- Closes a ballast pocket in the tray of a pool robot for life. The steel in it must stay dry.
- Datum: the top face of the pocket's wall, at its centre.
- Pocket: opening 57.8 × 86.8 mm with 4.9 mm corners, narrowing downward by 1° a side; the wall is 2 mm wide at the top. The tray is ASA.
- Contents: two loose steel plates, together 0.3 kg, whose top lies 1.5 mm below the datum. They must not rattle when the robot is turned over.
- Outside pressure: 0.02 MPa, at 2 m depth.
- Chlorinated or salt water of 5 to 35 °C; debris and a hose from above.
- 100,000 a year.

A joint that is never opened and must stay tight is best welded, and that calls for the tray's own plastic, ASA. The cover is therefore a plate with the outline of the pocket's wall, 61.8 × 90.8 mm, so that the whole 2 mm top of the wall can take the weld. With a flat underside it would not weld tight, since an ultrasonic weld needs a narrow edge to melt first. The underside therefore has a closed ridge of triangular section, 0.5 mm high and 0.6 mm wide, along the middle of the wall's top. The cover is drawn as moulded; the weld melts the ridge away.

It is 2 mm thick. At 0.02 MPa, with its edges held by the weld, the bending stress is about 0.45 × 0.02 × 57.8²/2² = 8 MPa, which ASA carries easily.

A ring on the underside, 1.5 mm wide and 1 mm deep, drops into the pocket with 0.1 mm a side. It centres the cover for welding, as it reaches 0.5 mm into the pocket while the ridge is still whole. A ring does this with less material than a solid block and leaves no thick section to sink. A ring 1.5 mm deep would just reach the top plate, and that doesn't hold the stack down safely: 4 mm steel varies by about 0.2 mm, so two plates can stand 0.4 mm high and keep the weld open, or 0.4 mm low and rattle. The ring therefore stops 0.5 mm short of the plates, and a pad of soft foam, 50 × 75 mm and 3 mm thick, goes inside it between the top plate and the cover, which squeezes it to between 1 and 2 mm. The pad is a piece of its own, cut from sheet and laid on the top plate before welding; one for each pocket has to go on the parts list. Until it is squeezed, the pad stands 1.5 mm above the wall and keeps the end of the ring 0.5 mm above the pocket. The welding fixture must therefore guide the cover by its edge, flush with the outside of the wall, until the ring has been pressed in. The foam must push back with at least 3 kPa at 2 mm; it then presses with 0.003 × 50 × 75 = 11 N on plates that weigh 3 N, enough to keep them from dropping or sliding when the robot is turned over. The two-plate mould parts at the welding face.

The part in OpenSCAD (millimetres):

```openscad
// Ballast cover. Welded all round onto its pocket; its spigot locates it, and a foam pad under it holds the plates. The origin is on the welding face, above the ridge that melts

$fn = 96;

RIB = 1.6;
DRAFT = 1.0;
PRESS = 0.1;
BALLAST_SIZE = [56, 85, 4];  // width, length, corner radius
POCKET_PLAY = 0.9;
POCKET_WALL = 2;
COVER_SPIGOT = 1;  // ends 0.5 above the plates, whose height varies by 0.4
WELD_RIDGE = [0.6, 0.5, 30];  // width, height, lean of each flank
eps = 0.01;

// The ballast's outline from z0 up to z1, moved in by inset at z = 0; it narrows on the way by the draft.
module block(z0, z1, draft = DRAFT, inset = 0) {
    corner = BALLAST_SIZE[2];
    hull()
        for (x = [-1, 1], y = [-1, 1])
            translate([x * (BALLAST_SIZE[0] / 2 - corner), y * (BALLAST_SIZE[1] / 2 - corner), z0])
                cylinder(
                    h = z1 - z0,
                    r1 = corner - inset - z0 * tan(draft),
                    r2 = corner - inset - z1 * tan(draft)
                );
}

// A ring that hangs from the welding face, between two insets; both flanks lean by the draft.
module ring(height, draft, outer, inner) {
    mirror([0, 0, 1])
        difference() {
            block(-eps, height, draft, outer);
            block(-2 * eps, height + eps, -draft, inner);
        }
}

module cover() {
    width = WELD_RIDGE[0];
    height = WELD_RIDGE[1];
    lean = WELD_RIDGE[2];
    middle = -POCKET_PLAY - POCKET_WALL / 2;

    block(0, POCKET_WALL, inset = -POCKET_PLAY - POCKET_WALL);
    // the ridge that the weld melts, along the middle of the wall's top
    ring(height, lean, middle - width / 2, middle + width / 2);
    // the spigot, a ring
    ring(COVER_SPIGOT, 3 * DRAFT, PRESS - POCKET_PLAY, RIB - POCKET_PLAY);
}

cover();
```
